At the rear end of a bending track rail, a cross pin travels in two slots as the rail folds and straightens. A roller on each side of the rail carries the pin in its slot.

- The rail's tongue is 20 mm wide and sits midway between two steel plates, each 6 mm thick, with inner faces 99 mm apart.
- Each plate has a slot 30.4 mm high. The pin travels 25 mm along it.
- The pin is stainless steel, 19.95 mm. Its head and a washer close the outer faces of the plates.
- The tongue must stay in the middle.
- Load: 2.4 kN on the pin, shared by two rollers, while it stands still or moves slowly.
- Wet grit gets in, and nobody will grease it.
- 600 a year.

Each roller touches its plate over only 6 mm, but the tongue needs centring over the whole gap. One long sleeve does both. It is 30 mm outside, 20 mm in the bore and 45.3 mm long, and reaches from the tongue to the plate's outer face with 0.2 mm of play. Between plate and tongue nothing holds the sleeve up, so the pin bears the bending itself: 1,200 x 52.5 / 780 = 81 MPa at most, which stainless steel carries.

In the slot the roller lies on a straight edge and touches it along a line, 5.6 mm long inside the chamfer. At 1.2 kN the Hertz pressure there is √(1,200 x 81,000 / (π x 5.6 x 15)) = 610 MPa, with 81,000 MPa as the joint modulus of bronze and steel. Soft bronze yields a little under that: the line beds in to a flat about 0.5 mm wide and 0.002 mm deep, which doesn't hinder a roller that stands still or moves slowly. The pin's load passes through the same end of the sleeve, at 1,200 / (20 x 5.6) = 11 MPa. Phosphor bronze carries both without grease, runs well against stainless steel and doesn't rust in the slot.

The 25 mm of travel is about a quarter of a turn, so a rolling bearing would gain nothing. The part is turned from bar with 0.4 mm chamfers on all edges.

CAD program (CadQuery, mm):

```python
"""Slide roller."""

import cadquery as cq

PLATE = 6
TONGUE = 20
PIN = 20
TRACK_X = 252.5
BEAM = 40
BEAM_X = 177
INSIDE = BEAM_X + BEAM / 2  # from the machine's middle to the nearer plate's face away from the tongue
OUTSIDE = INSIDE + PLATE
BAY = TRACK_X - OUTSIDE  # half the gap between the two slotted plates
ROLLER_D = 30


def sleeve(d, bore, length, edge=0.4):
    return (
        cq.Workplane("XY")
        .circle(d / 2)
        .circle(bore / 2)
        .extrude(length)
        .edges("%CIRCLE")
        .chamfer(edge)
    )


roller = sleeve(ROLLER_D, PIN, BAY + PLATE - TONGUE / 2 - 0.2)

result = roller
```
